- A seat for the driver figure of a toy car that stands in the sun.
- Datum: the centre of its screw hole, at the back face. y runs up and z forward.
- Bracket behind it: steel, 9.8 mm wide, with a round end 4.9 mm above the hole. One M4 × 12 screw, head 7 mm across, comes from the front. Bracket and nut take 3.2 mm of its length.
- Driver: about 21 mm wide at hips and legs. He sits at y = −5.3, and his legs point forward.
- He is held by a fork of two prongs at y = 10, together 4.3 mm wide and 2.5 mm high. A pad stops it at z = 5.7. Barbs 0.45 mm high spring out behind z = 0.
- Snap force: up to 6 N.
- Room: 26 mm to each side, 31 mm up, 23 mm down. Forward, 30 mm to the steering wheel's rim and 28 mm to the end of its screw, at y = 15.
- 5 to 60 °C; 10,000 a year.

Sunlight points to ASA, and the curved form to moulding. The seat is drawn forward out of the mould, so back and cushion form one shell. The back is hollow from behind, with a 1.8 mm wall, which limits sink marks on its panel. They may still show on the back's rim, which is 3.3 mm thick, and on the cushion's bolsters, about 4 mm thick where they meet its sides.

Two bosses 7.6 mm across stand in the hollow. One takes the screw's clamping force, with a flat in front for the head at z = 5, so the screw has 12 − 5 = 7 mm left for bracket and nut. The other surrounds the fork's slot. It starts 6.2 mm above the screw hole, so the bracket's end does not cover the barbs.

The slot is 4.4 × 2.8 mm at the back and widens toward the driver by draft. Each barb then catches by 0.4 mm. The boss reaches z = 5.7, where the pad stops.

The seat is 34 mm wide, with raised bolsters beside the driver's 21 mm hips. The cushion reaches to z = 28 mm. Seven ribs, 0.4 mm high, suggest upholstery.

The model, in build123d:

```python
"""Seat."""

from math import radians, tan
from build123d import *

HOLE = 4.3
LAND = 2.8  # of the screw hole's length is straight; the rest has draft
SEAT_W, SEAT_TOP_W, SEAT_BOTTOM, SEAT_WAIST, SEAT_TOP, SEAT_CROWN_R = 34, 28, -10, 13, 25, 60
SEAT_BACK_T, SEAT_PANEL_T, SEAT_WALL, SEAT_BOLSTER = 6.5, 5, 1.8, 4
SEAT_PAN_L, SEAT_PAN_TOP, SEAT_PAN_T, SEAT_PAN_RISE = 28, -5.2, 2.9, 1.3
SEAT_RIBS, SEAT_RIB_PITCH, SEAT_RIB_L, SEAT_RIB_H, SEAT_HEEL_R = 7, 3.7, 22, 0.4, 4
SEAT_BOSS_D = 7.6  # round its screw and round the slot
SEAT_SLOT_Y, SEAT_SLOT, SEAT_SLOT_L = 10, (4.4, 2.8), 5.7  # for the driver's fork
UP = (Align.CENTER, Align.CENTER, Align.MIN)


def peg(spots, tip_d, z_tip, z_root, taper=0.5):
    """Round pegs or core pins along z that thicken from tip to root."""
    root_d, low = tip_d + 2 * abs(z_root - z_tip) * tan(radians(taper)), min(z_tip, z_root)
    with BuildPart() as pegs:
        with Locations([(x, y, low) for x, y in spots]):
            Cone(*((tip_d / 2, root_d / 2) if z_tip < z_root else (root_d / 2, tip_d / 2)), abs(z_root - z_tip), align=UP)
    return pegs.part


def seat_outline(inset, corner, bottom):
    """The seat's back from the front, drawn in by inset."""
    half, top, shoulder = SEAT_W / 2 - inset, SEAT_TOP - inset, SEAT_TOP_W / 2 - inset
    with BuildSketch() as outline:
        Polygon((-half, bottom), (half, bottom), (half, SEAT_WAIST), (shoulder, top + 1), (-shoulder, top + 1), (-half, SEAT_WAIST), align=None)
        with Locations((0, SEAT_TOP - SEAT_CROWN_R)):
            Circle(SEAT_CROWN_R - inset, mode=Mode.INTERSECT)
        fillet(outline.vertices().filter_by(lambda vertex: vertex.Y > SEAT_WAIST + 1 and abs(vertex.X) > 1), corner)
        fillet(outline.vertices().filter_by_position(Axis.Y, SEAT_WAIST - 0.1, SEAT_WAIST + 0.1), 30 - inset)
    return outline.sketch


def pan_section(z):
    """The cushion between its two bolsters; it thins toward the front by its draft."""
    thin = z * tan(radians(1))
    side, top, under = SEAT_W / 2 - thin, SEAT_PAN_TOP - thin, SEAT_PAN_TOP - SEAT_PAN_T + thin
    skirt, bottom, valley = SEAT_W / 2 - SEAT_PAN_T + thin, SEAT_BOTTOM + thin, SEAT_W / 2 - SEAT_BOLSTER - 2
    right = [(valley, top), (valley + 2.5, top + SEAT_PAN_RISE), (side, top + SEAT_PAN_RISE), (side, bottom), (skirt, bottom), (skirt, under)]
    with BuildSketch(Plane.XY.offset(z)) as section:
        Polygon(*reversed(right), *[(-x, y) for x, y in right], align=None)
        crown = section.vertices().group_by(Axis.Y)[-1].sort_by(Axis.X)
        fillet([crown[0], crown[-1]], 2.2 - thin)
    return section.sketch


def seat_hollow():
    """The back is hollow from behind and from below."""
    depth = SEAT_PANEL_T - SEAT_WALL
    with BuildPart() as hollow:
        loft([Plane.XY.offset(z) * seat_outline(SEAT_WALL + z * tan(radians(1.5)), 3.2, SEAT_BOTTOM - 1) for z in (0, depth)], ruled=True)
    return hollow.part


def seat_heel():
    """What the round between back and cushion takes away."""
    with BuildPart() as heel:
        with BuildSketch(Plane.YZ):
            with Locations((SEAT_BOTTOM, 0)):
                Rectangle(2 * SEAT_HEEL_R, 2 * SEAT_HEEL_R)
            with Locations((SEAT_BOTTOM + SEAT_HEEL_R - 0.3, SEAT_HEEL_R)):
                Circle(SEAT_HEEL_R + 0.1, mode=Mode.SUBTRACT)
        extrude(amount=SEAT_W, both=True)
    return heel.part


def seat_slot():
    """It widens toward the driver."""
    with BuildPart() as slot:
        with BuildSketch(), Locations((0, SEAT_SLOT_Y)):
            Rectangle(*SEAT_SLOT)
        extrude(amount=SEAT_SLOT_L, taper=-1)
    return slot.part


with BuildPart() as seat:
    extrude(seat_outline(0, 5, SEAT_BOTTOM), SEAT_BACK_T, dir=(0, 0, 1), taper=1)
    fillet(seat.faces().sort_by(Axis.Z)[-1].edges().filter_by(lambda edge: edge.center().Y > SEAT_BOTTOM + 1), 2)
    extrude(Plane.XY.offset(SEAT_BACK_T) * seat_outline(SEAT_BOLSTER - 0.8, 3, SEAT_PAN_TOP - 2), SEAT_BACK_T - SEAT_PANEL_T,
            dir=(0, 0, -1), taper=35, mode=Mode.SUBTRACT)
    loft([pan_section(0), pan_section(SEAT_PAN_L)], ruled=True)
    with BuildSketch(Plane.YZ):
        with Locations([(SEAT_TOP - SEAT_BOLSTER - 2 - k * SEAT_RIB_PITCH, SEAT_PANEL_T + SEAT_RIB_H - 1) for k in range(SEAT_RIBS)]):
            Circle(1)
    extrude(amount=SEAT_RIB_L / 2, both=True)
    add(seat_hollow(), mode=Mode.SUBTRACT)
    add(seat_heel(), mode=Mode.SUBTRACT)
    add(peg([(0, 0), (0, SEAT_SLOT_Y)], SEAT_BOSS_D, 0, SEAT_PANEL_T - SEAT_WALL, 1))
    add(peg([(0, SEAT_SLOT_Y)], SEAT_BOSS_D, SEAT_SLOT_L, SEAT_PANEL_T, 3))
    with Locations((0, 0, SEAT_PANEL_T)):
        Cylinder(SEAT_BOSS_D / 2, 1, align=UP, mode=Mode.SUBTRACT)
        Hole(HOLE / 2)
    add(peg([(0, 0)], HOLE, SEAT_PANEL_T - LAND, 0, 1), mode=Mode.SUBTRACT)
    add(seat_slot(), mode=Mode.SUBTRACT)

result = seat.part
```
